- One stands at each end of a 10 kg battery in a vehicle's hull and keeps it from sliding along the floor.
- Lengthwise places are from the battery's middle, heights from the floor.
- Battery: its lower holder ends at 123 mm, and its edge lies between 6 and 14 mm up. It needs 1 mm of play at each end.
- Beyond: a heat spreader starts at 126 mm.
- Sides: two floor stringers, 35 mm high at this point, stand with their inner faces 284 mm apart.
- The floor is 1.5 mm steel and may not be pierced.
- Load: 100 N lengthwise when the vehicle stops hard.
- The battery is lowered in from above. 1,000 a year.

Only 2 mm is free between the battery's play and the heat spreader, so there is no room for a foot folded outward. The stop is a flat strip of 1.5 mm S235 set on edge, which leaves 0.5 mm to the spreader.

It is 284 mm long and fills the space between the stringers. Welds to the floor and at both ends hold it upright, and it ties the stringers together as well. The floor welds go on the battery's side, as no bead fits into the 0.5 mm before the spreader. With 2 mm legs they stay under the holder, and 1 mm clear of the battery's rubber pad, which ends at 121 mm. A height of 20 mm covers the holder's whole edge, with 6 mm to spare above it.

The push is small for such a long strip. At worst, 100 N acts 14 mm up, and 1,400 N mm on a section modulus of 106 mm³ is 13 MPa at the foot. Laser cutting gives the piece complete, with 1 mm corners.

The part in build123d (millimetres):

```python
"""Pack stop. Stands across the floor between the stringers, at each end of the pack.
Drawn lying flat about its middle: x runs across the hull, y is its height, with the floor at y = -10, and z = 0 is the face toward the battery."""

from build123d import *

HOLDER = (246, 282)
PACK_PLAY = 1
PACK_STOP_T = 1.5
PACK_STOP_H = 20
FLOOR_STRINGER_Y = HOLDER[1] / 2 + PACK_PLAY
width = 2 * FLOOR_STRINGER_Y
length = PACK_STOP_H
t = PACK_STOP_T
holes = ()
d = 0
corner = 1

with BuildPart() as flat:
    with BuildSketch():
        RectangleRounded(width, length, corner)
        if holes:
            with Locations(*holes):
                Circle(d / 2, mode=Mode.SUBTRACT)
    extrude(amount=t)

result = flat.part
```
